- The upright outer side of a hollow bank that carries coils on a rail cart.
- Datum: the deck's top, its front edge and its centre line.
- The bank's 10 mm top plate ends 870 from the centre line. Its underside is 273 above the deck in front and falls 3.3° to the rear.
- The bank starts at 5 and ends at 2,243 on the deck; its rear end leans back by 3.3°.
- Behind each bank stands a post. Its front meets the deck at 2,245 and leans back by the same 3.3°.
- Ribs inside the bank end 858 from the centre line, up to 440 apart.
- Loads: about 40 kN down, spread over 1.15 m, from a skid on the bank; a sideways knock of 10 kN anywhere.
- 120 a year, indoors.

Carrying the skid is easy: 40,000/(1,150 × 10) = 3.5 MPa. The knock decides the thickness. Taken by an upright strip 200 wide across the 273 mm height, 10 kN gives 683 N m. That is 205 MPa in a 10 mm plate, safe in S355; a 6 mm plate would see 570 MPa and stay dented.

The wall is one laser-cut flat, 2,238 long at the deck, 273 high in front and 143 at the rear. The top edge follows the bank's fall and the rear edge its lean.

Set against the ribs at 858, its outer face lies at 868. The top plate then stands 2 mm proud and gives the weld an edge to run along. There are no holes, and the same plate serves both sides of the cart.

The model, in CadQuery:

```python
"""Bank wall, drawn lying flat.

x runs to the rear from the deck's front edge, y up from the deck's top.
z = 0 is the plate's mid-plane, 863 from the cart's centre line.
"""

from math import cos, radians, tan
import cadquery as cq

THIN = 10
TILT = 3.3  # the banks fall to the rear and the posts lean back by this angle
SLOPE = tan(radians(TILT))
BANK_H = 283
BANK_FRONT = 5
POST_Y = 2245


def bank_top(y):
    """Height of a bank's top above the deck."""
    return BANK_H - (y - BANK_FRONT) * SLOPE


def bank_inside(y):
    return bank_top(y) - THIN / cos(radians(TILT))


BANK_REAR = POST_Y - 2  # at the deck, a root gap short of the posts
BANK_TOP_REAR = BANK_REAR + bank_top(POST_Y) * SLOPE - 1

result = (
    cq.Workplane("XY")
    .polyline([
        (BANK_FRONT, 0),
        (BANK_REAR, 0),
        (BANK_TOP_REAR, bank_inside(BANK_TOP_REAR)),
        (BANK_FRONT, bank_inside(BANK_FRONT)),
    ])
    .close()
    .extrude(THIN / 2, both=True)
)
```
